Two swinging blades on a toy drone's rotor must be kept from lifting off their posts, and a buyer must be able to change them with a small screwdriver; 800,000 retainers a year. From the rotor axis, at the height of the post tops, the 2.5 mm posts stand at x ±4.2 with 0.95 mm pilot holes 3.7 mm deep, the hub's middle boss is 2.9 mm across and rises 0.65 mm higher, and two 2.2 mm blade stops stand at y ±4.4. The blades' eyes, 5.2 mm across with 2.65 mm holes, turn just below with 0.15 mm of play; each blade lifts with 0.14 N at 19,900 rpm, and 4 mm is free above.

One bar over both posts does the job of two washers and cannot turn loose, since two screws hold it. It is 13 mm long and 4.6 mm wide with round ends, so it overlaps each eye by almost 1 mm all round the hole and stays clear of the blade stops.

The middle has a 3 mm hole for the hub's boss, with 0.8 mm of material left at each side. At 0.7 mm thick the bar ends 0.05 mm above the boss. The posts carry the clamping force, so the bar never pinches the eyes and the blades stay free.

The screw holes are 1.35 mm for 1.2 mm tapping screws, 4 mm long, which reach 3.3 mm into the posts. The bar is PA6, which is tough in a crash. It is the same turned end for end, which keeps the rotor in balance. The mould parts at the flat underside and needs no slides.

The model, in FreeCAD:

```python
"""Hub cap. A bar screwed down on the two posts, over the blades' eyes.
The rotor axis is z; z = 0 is the height of the motor's axis, 8.65 mm below the post tops, where the bar's underside lies."""

import FreeCAD as App
import Part
from FreeCAD import Vector

CLEAR = 1.35
DISC_Z = (6.3, 7.1)
PLATE_T = 0.7
PIVOT_AT = 4.2
EYE_T = 1.4
EYE_PLAY = 0.15
HUB_BOSS_D = 2.9
CAP_W = 4.6
CAP_Z = DISC_Z[1] + EYE_T + EYE_PLAY
SIDES = (1, -1)


def both(place):
    return [(side * place[0], place[1]) for side in SIDES]


def slot(length, width, z):
    """Face of a slot along x, length between the centres of its round ends."""
    x, r = length / 2, width / 2
    edges = [
        Part.LineSegment(Vector(-x, -r, z), Vector(x, -r, z)).toShape(),
        Part.Arc(Vector(x, -r, z), Vector(x + r, 0, z), Vector(x, r, z)).toShape(),
        Part.LineSegment(Vector(x, r, z), Vector(-x, r, z)).toShape(),
        Part.Arc(Vector(-x, r, z), Vector(-x - r, 0, z), Vector(-x, -r, z)).toShape(),
    ]
    return Part.Face(Part.Wire(edges))


def bore(shape, places, d, start, end):
    for u, v in places:
        shape = shape.cut(Part.makeCylinder(d / 2, end - start, Vector(u, v, start)))
    return shape


PIVOTS = both((PIVOT_AT, 0))

cap = slot(2 * PIVOT_AT, CAP_W, CAP_Z).extrude(Vector(0, 0, PLATE_T))
cap = bore(cap, [(0, 0)], HUB_BOSS_D + 0.1, CAP_Z, CAP_Z + PLATE_T)
cap = bore(cap, PIVOTS, CLEAR, CAP_Z, CAP_Z + PLATE_T)

result = cap
Part.show(result)
```
